A tank's steel door swings 180° on two upright pins and lifts off upward. Each pin is held by a block on the tank's 3 mm front sheet. Datum: the pin's axis, 23 mm in front of the sheet.

- The pin is 10 mm in diameter, with a seat of 10.04 mm that is pressed in from above over 25 mm, and must never work loose.
- The door's hinge leaf, 22 mm round, turns on the block's top face.
- Shut, the door's edge stands 14 mm to the right of the axis. As it swings round the front, it comes within 15.6 mm of the axis.
- Worst load, at the lower hinge with the door shut: seal and oil pull the pin straight away from the tank with about 330 N, 18 mm above the block's top.
- Oil drips, workshop air.
- 400 a year, two per tank.

The block must hold a pin 23 mm off thin sheet while the door's edge sweeps closely round it. It is milled from S235, which welds readily to the tank.

Seen from above it is a 22 mm wide bar with a round front. The width gives the leaf a full seat, leaves 6 mm of metal beside the pin and clears the shut door by 3 mm. The front has to be round: square corners would reach 15.6 mm from the axis, exactly where the door's edge passes.

The block is 44 mm high, because the pull acts well above it, 40 mm over its middle. The weld along its top edge then carries about 330 / 2 + 330 x 40 / 44 = 465 N. A shorter block would load that edge, and the 3 mm sheet behind it, more.

The hole is 10 mm wide and stops at 26 mm. It is reamed to 10 H7, at most 10.015 mm, so the pin's 10.04 mm seat is 0.025 to 0.04 mm too large for it and stays fast; a hole that is only drilled could come out too wide to grip. The hole is 1 mm deeper than the pin goes, so the pin does not bottom before it is home. Below it the block stays solid.

The part in CadQuery (millimetres):

```python
"""Hinge block."""

import cadquery as cq

HINGE_OUT = 23
KNUCKLE_D = 22
HINGE_PIN_D = 10
HINGE_PIN_IN = 25
HINGE_BLOCK_H = 44

lug = (
    cq.Workplane("XY")
    .moveTo(-KNUCKLE_D / 2, 0)
    .threePointArc((0, -KNUCKLE_D / 2), (KNUCKLE_D / 2, 0))
    .lineTo(KNUCKLE_D / 2, HINGE_OUT)
    .lineTo(-KNUCKLE_D / 2, HINGE_OUT)
    .close()
    .extrude(-HINGE_BLOCK_H)
    .faces(">Z")
    .workplane(origin=(0, 0, 0))
    .hole(HINGE_PIN_D, HINGE_PIN_IN + 1)
)

result = lug
```
